A drone's propeller motor turns on this shaft at up to 60,000 rpm. Datum: the motor's mounting face, z toward the propeller.
- Two ball bearings with 2 mm bores, at z = 0 to 2.5 and 7.3 to 9.8; the shaft must slide through both.
- An aluminium end cap with a 2.00 mm bore is pressed on between z = 9.8 and 13.1.
- The propeller's hub, 1.5 mm bore and 5.2 mm long, sits on the cap at z = 13.1. Two screws carry its torque into the cap, so the shaft only centres it. Nothing may stick out of the hub.
- Below the lower bearing come a 0.2 mm shim and a DIN 6799 clip, size 1.5, 0.4 mm thick. They keep the rotor from dropping out.
- The room below the mounting face is 2 mm deep.
- Propeller strikes are routine; damp air. 4,000 a year.

Propeller strikes try to bend a thin shaft, and damp air would rust plain steel. Stainless 420 can be hardened, so the shaft is turned at both ends, hardened and ground.

The ground 2 mm length slides through both bearings. Only the part inside the cap is larger, at 2.02 mm, so the press fit begins past the bearings. A short taper leads into it.

At z = 13.1 the shaft steps down to 1.5 mm for the propeller. This stub is 4 mm long, which centres the hub and ends 1.2 mm inside it.

The clip's groove is 1.5 mm across and 0.45 mm wide, and starts 0.2 mm below the mounting face to leave room for the shim. The tail ends at 1.4 mm, within the 2 mm allowed. The whole shaft is 18.5 mm long, with 0.15 mm chamfers to start it in the bearings and the hub.

The part in CadQuery (millimetres):

```python
"""Motor shaft."""

import cadquery as cq

STATOR_H = 5
STATOR_Z = 4.8
STATOR_TOP = STATOR_Z + STATOR_H
SHAFT_D = 2
SEAT_Z = 13.1
SHAFT_PRESS, STUB_D, STUB_LENGTH, SHAFT_TAIL, SHAFT_CHAMFER = 0.02, 1.5, 4, 1.4, 0.15
SHIM_T = 0.2
GROOVE_D = 1.5
GROOVE_W = 0.45


def turned(points):
    """A solid of revolution about z from its (radius, height) outline."""
    return cq.Workplane("XZ").polyline(points).close().revolve(360, (0, 0, 0), (0, 1, 0))


r, seat, end, c = SHAFT_D / 2, (SHAFT_D + SHAFT_PRESS) / 2, SEAT_Z + STUB_LENGTH, SHAFT_CHAMFER
shaft = turned([
    (0, -SHAFT_TAIL),
    (r - c, -SHAFT_TAIL),
    (r, c - SHAFT_TAIL),
    (r, -SHIM_T - GROOVE_W),
    (GROOVE_D / 2, -SHIM_T - GROOVE_W),
    (GROOVE_D / 2, -SHIM_T),
    (r, -SHIM_T),
    (r, STATOR_TOP),
    (seat, STATOR_TOP + 0.2),
    (seat, SEAT_Z),
    (STUB_D / 2, SEAT_Z),
    (STUB_D / 2, end - c),
    (STUB_D / 2 - c, end),
    (0, end),
])

result = shaft
```
